The end of an artificial little finger is split lengthwise so that its parts can be laid in; this is the half on the thumb's side. Measured from the middle joint's pivot, z to the tip and y to the back, the finger ends at z = 38. The pivot is 3.55 mm thick, in a fork 10.4 mm wide. A link 2.5 mm thick bends the finger through a 2 x 10 mm pin at (-8, 4.5), with about 70 N. Round the pivot sits a return spring, 7.3 mm inside, 8.7 mm outside and 6.6 mm wide. Its 0.7 mm leg lies in this half at y = 4, reaches up to z = 6 and pushes the finger open with 14 to 32 N mm. A rubber pad covers the front from z = 17 to the tip and is keyed in across the split, 6 mm wide. The pad carries 14 N at z = 29. Expect knocks and sweat; 300 a year.

At 300 a year, with pockets on the inside and a rounded skin outside, laser-sintered PA12 is the cheapest way to the shape. The bores stand upright in the build, and tumbling smooths the skin.

The split lies on the middle plane, so each half holds half of everything but the spring's leg, which lies wholly in this one. At the joint this half is 5 mm thick, which gives the whole hub 0.2 mm of play on each side in the fork. A recess 3.5 mm deep takes half the spring, round a 6.4 mm core that keeps the coils centred, and leaves a 1.5 mm cheek outside. A notch of the same depth runs on up to z = 7 for the leg, which pushes on its back wall. A shallower slot, 1.45 mm deep, takes half the link.

In front, the seat follows the pad's back, and a dovetail recess 3 mm deep closes over half of its key.

Three 1.6 mm tapping screws join the halves: one near the root and two beside the pad. This half has their clearance holes, with the heads sunk to 2.5 mm from the split, below the skin.

CAD program (build123d, mm):

```python
"""Short outer cap."""

import math
from bisect import bisect
from functools import cache
from itertools import accumulate
from build123d import *

PIN = 2
PRINT_PLAY = 0.2
TONGUE, FORK = 10, 16.6  # inner and outer member of every finger and thumb joint
LINK_SLOT = 2.7
TIP_SCREW, TIP_SCREW_LENGTH, TIP_SCREW_SEAT = 1.6, 6, 2.5
FINGERS = {  # knuckle, fan, first segment, outer segment
    "index": ((29.5, 4, 93), 0, 43, 46),
    "middle": ((6, 6, 93), 1.5, 43, 54),
    "ring": ((-16, 5, 90), 5, 43, 46),
    "little": ((-38.5, 2, 83), 9, 36, 38),
}
LINK_PIN = (-8, 4.5)
MIDDLE_PIVOT_D = 3.55
HEEL = -5
SPRING_WIRE = 0.7
SPRING_R = 4
SPRING_ROOM = 7
SPRING_ARBOR = 6.4
OUTER_HUB = [(0, 0, 5), (1, 9, 4), (*LINK_PIN, 3.3)]
OUTER_RELIEF = [(10, -8), (10, -1), (5.6, -1), (5.6, 5, 2), (-5, 11), (-12, 11), (-12, -8)]
OUTER_FACET = [(-4.2, 11), (-6.5, 20), (-12, 20), (-12, 11)]
OUTER_SPRING_ROOM = [(10, -8), (10, -1), (4.7, -1), (4.7, 2), (SPRING_R + SPRING_WIRE / 2, 3), (SPRING_R + SPRING_WIRE / 2, 7), (2.8, 7),
                     (2.8, 4.7), (-4.7, 4.7, 4.6), (-4.7, -8)]
OUTER_LINK_ROOM = [(-2, -4), (-2, 9.3, 3), (-12, 9.3), (-12, -4)]
FINGERTIP = [(-28, 7.2, -6.8, 6.6), (-23, 7.1, -9, 6), (-16, 6.8, -12, 1.8), (-9, 6.7, -14.6, -2.6),
             (-4.5, 6, -15.2, -5.6), (-1.5, 4.1, -14.2, -8), (0, 1.2, -12.2, -10.2)]  # z from the tip, half width, y0, y1
FINGER_PAD = [(-12, -26), (-7.5, -17, 6), (-12.3, -4.5, 3), (-10.5, 1), (-20, 1), (-20, -26)]
FINGER_PAD_KEY, PAD_KEY_WIDTH = [(-9.8, -15.2), (-4.8, -15.6, 0.6), (-7.9, -7.8, 0.6), (-11.3, -11.5)], 6  # a dovetail
FINGER_SCREWS, FINGER_ROOT_SCREW = [(-2, -17.5), (-9.2, -5.6)], (4.2, 11)
FINGER_FULL = 2.3
CUT = Mode.SUBTRACT
OUTER_LENGTHS = [outer for _, _, _, outer in FINGERS.values()]


def closed(turns):
    """A face from turns (entry, middle, exit), joined by straight lines."""
    edges = []
    for (a, middle, b), following in zip(turns, turns[1:] + turns[:1]):
        if (a - b).length > 1e-6:
            edges.append(Edge.make_three_point_arc(a, middle, b))
        if (following[0] - b).length > 1e-6:
            edges.append(Edge.make_line(b, following[0]))
    return Face(Wire(edges))


def outline(corners):
    """A polygon with filleted corners."""
    points, turns = [Vector(c[0], c[1]) for c in corners], []
    for k, (p, corner) in enumerate(zip(points, corners)):
        r = corner[2] if len(corner) > 2 else 0
        u, v = (points[k - 1] - p).normalized(), (points[(k + 1) % len(points)] - p).normalized()
        half = math.acos(max(u.dot(v), -1)) / 2
        run = r / math.tan(half)
        turns.append((p + u * run, p + (u + v).normalized() * (r / math.sin(half) - r), p + v * run) if run > 1e-3 else (p, p, p))
    return closed(turns)


def belt(circles):
    """What a belt encloses that runs anticlockwise round the circles."""
    leaving = [math.atan2(b[1] - a[1], b[0] - a[0]) - math.acos((a[2] - b[2]) / math.dist(a[:2], b[:2]))
               for a, b in zip(circles, circles[1:] + circles[:1])]
    turns = []
    for k, (x, y, r) in enumerate(circles):
        wrap = (leaving[k] - leaving[k - 1]) % math.tau
        turns.append([Vector(x + r * math.cos(t), y + r * math.sin(t)) for t in (leaving[k - 1] + wrap * f for f in (0, 0.5, 1))])
    return closed(turns)


def disc(centre, d):
    return Pos(*centre) * Face(Wire.make_circle(d / 2))


def polar(r, angle):
    return r * math.cos(math.radians(angle)), r * math.sin(math.radians(angle))


def along_x(sketch, x0, x1, mode=Mode.ADD):
    return extrude(Plane.YZ.offset(x0) * sketch, amount=x1 - x0, dir=(1, 0, 0), mode=mode)


def across(sketch, width=60, mode=Mode.ADD):
    return along_x(sketch, -width / 2, width / 2, mode)


def screw_seats(places, d, length, seat):
    """Counterbore and clearance in the +x half, pilot in the -x half."""
    for place in places:
        along_x(disc(place, 2 * d + 0.1), seat, 20, CUT)
        along_x(disc(place, d + PRINT_PLAY), 0, seat, CUT)
        along_x(disc(place, 0.78 * d), seat - length - 0.6, 0, CUT)


def eased(rows, z):
    """The row at z, on curves through the rows that never overshoot them."""
    z = min(max(z, rows[0][0]), rows[-1][0])
    k = min(bisect([r[0] for r in rows], z), len(rows) - 1) - 1
    h = rows[k + 1][0] - rows[k][0]
    t, values = (z - rows[k][0]) / h, []
    for i in range(1, len(rows[0])):
        before, rate, after = ((rows[j + 1][i] - rows[j][i]) / (rows[j + 1][0] - rows[j][0])
                               for j in (max(k - 1, 0), k, min(k + 1, len(rows) - 2)))
        p, q = (2 * rate * other / (rate + other) if rate * other > 0 else 0 for other in (before, after))
        values.append(rows[k][i] + h * t * (p * (1 - t) ** 2 + rate * t * (3 - 2 * t) + q * t * (t - 1)))
    return values


def oval(front, back, count):
    """Points round a unit section: a fullness of 2 is an ellipse, 6 nearly square."""
    for k in range(count):
        c, s = polar(1, 360 * (k + 0.5) / count)
        n = back if s > 0 else front
        r = (abs(c) ** n + abs(s) ** n) ** (-1 / n)
        yield r * c, r * s


def section(count, z, x0, x1, y0, y1, front=2, back=2, mid=None, hollow=0):
    mid = (y0 + y1) / 2 if mid is None else mid
    depth = lambda u, v: y1 - mid if v > 0 else mid - y0 - hollow * (1 - u * u) ** 2 * (1 + 0.9 * u)
    return [Vector((x0 + x1) / 2 + u * (x1 - x0) / 2, mid + v * depth(u, v), z) for u, v in oval(front, back, count)]


def lofted(rings):
    return Solid.make_loft([Wire([Edge.make_spline(ring, periodic=True, parameters=list(range(len(ring) + 1)))]) for ring in rings])


def body(rows, wall=0, span=None, steps=14, count=24):
    """A smooth solid along z through the rows, or the room that a wall leaves inside it."""
    z0, z1 = span or (rows[0][0], rows[-1][0])
    fine = [z0 + (z1 - z0) * k / 600 for k in range(601)]
    sizes = [eased(rows, z)[:4] for z in fine]
    run = [0, *accumulate(math.hypot(fine[1] - z0, 2 * max(abs(p - q) for p, q in zip(a, b))) for a, b in zip(sizes, sizes[1:]))]
    rings = []
    for z in [fine[bisect(run, run[-1] * k / steps) - 1] for k in range(steps)] + [z1]:
        below, ring, above = (section(count, at, *eased(rows, at)) for at in (z - 1, z, z + 1))
        normals = [(ring[(k + 1) % count] - ring[k - 1]).cross(above[k] - below[k]).normalized() for k in range(count)]
        rings.append([p - Vector(n.X, n.Y) * (wall / (1 - n.Z ** 2)) for p, n in zip(ring, normals)])
    return lofted(rings)


def digit(rows, fullness):
    """A finger or thumb end from rows (z, half width, y0, y1)."""
    return body([(z, -half, half, y0, y1, fullness, 2.5) for z, half, y0, y1 in rows], steps=22, count=16)


def outer_skin(length):
    tip = [(length + z, *sizes) for z, *sizes in FINGERTIP]
    return digit([(HEEL, 5.6, -3, 8.3), (3, 6.9, -4.5, 8.5), *tip], FINGER_FULL)


def outer_screws(length):
    return [FINGER_ROOT_SCREW, *((y, length + z) for y, z in FINGER_SCREWS)]


@cache
def outer_segment(length):
    """Both halves in one, from the middle pivot."""
    with BuildPart() as part:
        add(outer_skin(length))
        across(outline([(-9, -8), (4, -8), (4, 0), (-9, 2)]), mode=CUT)
        across(outline(OUTER_FACET), mode=CUT)
        for hand in (-1, 1):
            along_x(outline(OUTER_RELIEF), hand * TONGUE / 2, hand * FORK, CUT)
        across(belt(OUTER_HUB), TONGUE)
        across(outline(OUTER_SPRING_ROOM), SPRING_ROOM, CUT)
        across(outline(OUTER_LINK_ROOM), LINK_SLOT + PRINT_PLAY, CUT)
        across(disc((0, 0), SPRING_ARBOR), SPRING_ROOM)
        across(Pos(0, length) * outline(FINGER_PAD), mode=CUT)
        across(Pos(0, length) * outline(FINGER_PAD_KEY), PAD_KEY_WIDTH, CUT)
        across(disc((0, 0), MIDDLE_PIVOT_D + PRINT_PLAY), mode=CUT)
        across(disc(LINK_PIN, PIN + PRINT_PLAY), mode=CUT)
        screw_seats(outer_screws(length), TIP_SCREW, TIP_SCREW_LENGTH, TIP_SCREW_SEAT)
    return part.part


whole = outer_segment(OUTER_LENGTHS[3])
side = 1

with BuildPart() as part:
    add(whole)
    split(bisect_by=Plane.YZ, keep=Keep.TOP if side > 0 else Keep.BOTTOM)

result = part.part
```
